Please design the bearing sleeve in the middle of a rocking front axle, 20 a year.

The axle is a 40 mm square tube of S355 steel with 2 mm walls. A 30 mm hole runs through its front and rear walls, and the sleeve is fixed in it for good. The axle rocks 5 degrees each way on a 20 mm pin between two plates that stand 68 apart.

A flanged plastic bush enters from each end. It has a 20 bore, is 23 outside and 16.5 long over all, with a flange 30 across and 1.5 thick that runs against the plate.

If one wheel strikes a kerb, the axle tries to slew round with 960 N m, and the two bushes must take that. Grit and rain are normal.

Length is what matters here. At 64 mm the sleeve stands 12 proud of the tube on both sides, and the bushes' bearing lengths are centred 49 apart. The 960 N m then loads each with 19.6 kN. Cut flush with the 40 mm tube, the centres would be 25 apart and the load 38 kN.

With both flanges on, it measures 67, which leaves 1 mm of play between the plates.

It is turned from S235, which welds readily to the axle. The outside is 29.8, to slip into the 30 mm holes. Welding pulls the bore out of round, so it is reamed to 23 afterwards, and both bushes then share one line. A bore turned to 23 at once would leave the reamer nothing to cut, so it is turned to 22.6, and the model shows it so. The wall is 3.6 before reaming and 3.4 after. The chamfers are turned to 0.7; the reamer leaves 0.5 of them in the bore, to lead the bushes in.

The model, in CadQuery:

```python
"""Rocker boss."""

import cadquery as cq

BOSS_D = 30
BOSS_L = 64
BUSH_D = 23
REAM = 0.4  # left in the bore, which is reamed to BUSH_D after welding


def ring(bore, outside, start, end, edge=0):
    body = (
        cq.Workplane("XY", origin=(0, 0, start))
        .circle(outside / 2)
        .circle(bore / 2)
        .extrude(end - start)
    )
    return body.edges("%CIRCLE").chamfer(edge) if edge else body


boss = ring(BUSH_D - REAM, BOSS_D - 0.2, -BOSS_L / 2, BOSS_L / 2, 0.5 + REAM / 2)

result = boss
```
